A round service opening in a painting robot's elbow must keep purge air in and solvent vapour out. This part seals its cover.

- Opening: 150 mm across, in a machined seat 178 mm across.
- Cover: a flat, stiff disc, 176 mm across.
- Six M5 screws on a 163 mm circle pull the cover down. There is no groove in either face.
- The cover should settle about 0.8 mm above its seat.
- Pressure inside is 1 kPa above the booth.
- It meets paint solvent at its outer edge, and no silicone is allowed.
- Fitters open the cover for motor service and expect to find the seal in one piece.
- 200 a year.

Solvent rules out common rubbers such as nitrile, and silicone is banned, so the sheet is FKM. It stands hydrocarbons such as xylene, but not ketones and esters: acetone and butyl acetate, which many paints and thinners hold, swell it badly. Where they are used, the ring's bare edge must be kept from wet solvent and looked at in each service, and a ring that has swollen or gone soft must be changed. At 1 mm thick it is squeezed by 20% when the cover settles at 0.8 mm. That is enough to close small marks in two machined or rolled faces, and 1 kPa asks for no more.

The ring uses the whole width there is: 176 mm outside, like the cover, and 150 mm inside, like the opening. Nothing hangs into the motor's way. The 5.5 mm screw holes then have 3.75 mm of rubber on each side, so the seal runs unbroken inside them and the ring doesn't tear there when it is lifted. The screws also hold it in place, which saves a groove.

A knife plotter cuts it from sheet; 200 a year don't call for a die. It must not be cut by laser, since burning FKM gives off hydrogen fluoride, which is highly toxic.

CAD program (FreeCAD, mm):

```python
"""Side gasket."""

import math

import FreeCAD as App
import Part
from FreeCAD import Vector

GASKET = 1
CLEAR_M5 = 5.5


def polar(r, angle, centre=(0, 0)):
    return centre[0] + r * math.cos(math.radians(angle)), centre[1] + r * math.sin(math.radians(angle))


def ring(pcd, count, first=0, centre=(0, 0)):
    return [polar(pcd / 2, first + 360 * k / count, centre) for k in range(count)]


SIDE_OPENING, SIDE_D, SIDE_SPOTS = 150, 176, ring(163, 6)

outline = Part.makeCylinder(SIDE_D / 2, GASKET)
opening = Part.makeCylinder(SIDE_OPENING / 2, GASKET)
holes = [Part.makeCylinder(CLEAR_M5 / 2, GASKET, Vector(x, y, 0)) for x, y in SIDE_SPOTS]

result = outline.cut([opening, *holes])
Part.show(result)
```
